Carries a fan motor's three solder terminals and parts them from the rear winding head. Heights run from the earthed base's outer face, angles clockwise from the cable, seen from there.
- Support: glass-filled PBT collar, 29.8 mm inside, 31.8 mm outside, ending at 8.5 mm, round a 29 mm tube.
- Winding head: 66 mm across, from 12.3 mm up. Three 0.8 mm leads join its outside to the terminals.
- Terminals: 8 × 4.5 × 0.5 mm, lying radially at 26 mm radius, 76, 104 and 260°; 2.1 mm centre hole; ends bent 4.2 mm towards the base.
- Base floor at 2.5 mm. On it stand 8 mm screw bosses up to 9 mm, at 29 mm radius, 45, 135, 180, 225 and 315°, and an earth screw, its head up to 10.5 mm, at 30 mm radius, 202.5°. Live metal stays 3 mm away through air.
- Rubber cable foot at 0°, 15 mm wide, top at 11.25 mm: hold it down.
- Rotor: lip 78.4 mm inside, above 14.5 mm; end ring above 20.5 mm.
- 130 °C in a stall; must not feed a flame.
- 200,000 a year.

The terminals need an insulating floor between the winding and the earthed base. I mould it in PBT-GF30 V0, which is flame-retardant, stands the stalled winding's heat and welds to the PBT collar. A cupped socket in the middle takes the collar's end.

The floor is 1.2 mm thick with its underside at 11 mm. The terminals' bent ends then reach down to 6.8 mm, 4.3 mm from the base. The same face squeezes the cable's rubber foot by 0.25 mm and shuts it in. The screw bosses stand over 8 mm to the side of the terminals. The earth screw's head ends 0.5 mm below the floor and only 1.8 mm below the winding, but the solid floor lies between them, and the way through air round the rim is over 10 mm.

Each terminal sits on a 2 mm peg with a staked head. One round peg would let it turn, so a 2 mm high rib stands on each side with 0.1 mm of play.

Beside each terminal a 2 mm hole passes a winding lead. The rim stands 1.1 mm outside the head, which leaves the 0.8 mm leads room to climb. It ends at 18 mm, 2.5 mm short of the rotor's end ring.

CAD program (OpenSCAD, mm):

```openscad
// Winding cover. Its floor parts the rear heads from the terminals, which stand on its open back.

$fn = 180;
eps = 0.01;

COLLAR_R = [14.7, 16.1];
COVER_R = 35.3;
COVER_Z = 11;
COVER_T = 1.2;
COVER_H = 7;
COVER_BRIM_R = 38.5;
SOCKET_Z = 8.5;
LUG_AT = 26;
LUG_ANGLES = [104, -100, 76];  // between the earthed base's screw bosses
PEG_D = 2;
PEG_HEAD = [3.2, 0.8];
LUG_L = 8;
LUG_W = 4.5;
LUG_T = 0.5;
// a rib on each side of a lug
FENCE_T = 1;
FENCE_H = 2;
FENCE_PLAY = 0.1;
FENCE_TAPER = 1;
// holes for the sleeved winding leads
PASS_AT = 32.5;
PASS_D = 2;
PASS_ANGLES = [116, -112, 64];

staked = true;

bore = COLLAR_R[0];
socket = COLLAR_R[1];
floor_z = COVER_Z + COVER_T;
rim = COVER_Z + COVER_H;
head_d = PEG_HEAD[0];
head_h = PEG_HEAD[1];

// A place about the axis, with its x pointing outward.
module around(radius, angle, z = 0) {
    rotate(angle) translate([radius, 0, z]) children();
}

function xy(c) = [c[0], c[1]];
function unit(v) = v / norm(v);

// The arc of radius r that blends corner c, between its neighbours p and n.
function blend(p, c, n, r, steps = 16) =
    let (
        u = unit(p - c),
        v = unit(n - c),
        half = acos(u * v) / 2,
        centre = c + unit(u + v) * r / sin(half),
        start = c + u * r / tan(half) - centre,
        a = atan2(start[1], start[0]),
        turn = sign(u[1] * v[0] - u[0] * v[1]) * (180 - 2 * half)
    )
    [for (i = [0 : steps]) centre + r * [cos(a + turn * i / steps), sin(a + turn * i / steps)]];

// A half section through the axis, from corners [r, z] or [r, z, blend radius].
module section(corners) {
    n = len(corners);
    polygon([
        for (i = [0 : n - 1])
            let (c = corners[i])
            each len(c) == 3
                ? blend(xy(corners[(i + n - 1) % n]), xy(c), xy(corners[(i + 1) % n]), c[2])
                : [c]
    ]);
}

module fence() {
    draft = 2 * FENCE_H * tan(FENCE_TAPER);
    translate([0, 0, -eps])
        linear_extrude(FENCE_H + eps, scale = [1 - draft / LUG_L, 1 - draft / FENCE_T])
            square([LUG_L, FENCE_T], center = true);
}

module seat() {
    for (side = [-1, 1])
        translate([0, side * (LUG_W + 2 * FENCE_PLAY + FENCE_T) / 2, 0])
            fence();
    translate([0, 0, -eps])
        cylinder(d = PEG_D, h = LUG_T + 2 * eps);
    translate([0, 0, LUG_T])
        if (staked)
            cylinder(d = head_d, h = head_h);
        else
            cylinder(d = PEG_D, h = head_h * pow(head_d / PEG_D, 2));
}

module cover() {
    difference() {
        union() {
            rotate_extrude()
                section([
                    [bore + 0.2, SOCKET_Z],
                    [bore + 0.2, SOCKET_Z - COVER_T],
                    [socket + COVER_T - 0.1, SOCKET_Z - COVER_T, 0.8],
                    [socket + COVER_T, COVER_Z, 0.4],
                    [COVER_BRIM_R, COVER_Z],
                    [COVER_BRIM_R, floor_z],
                    [COVER_R, floor_z, 0.4],
                    [COVER_R - 0.1, rim],
                    [COVER_R - COVER_T + 0.1, rim],
                    [COVER_R - COVER_T, floor_z, 0.4],
                    [socket, floor_z, 0.8],
                    [socket - 0.1, SOCKET_Z]
                ]);
            for (angle = LUG_ANGLES)
                around(LUG_AT, angle, COVER_Z) rotate([180, 0, 0]) seat();
        }
        for (angle = PASS_ANGLES)
            around(PASS_AT, angle, COVER_Z - eps)
                cylinder(d = PASS_D, h = COVER_T + 2 * eps);
    }
}

cover();
```
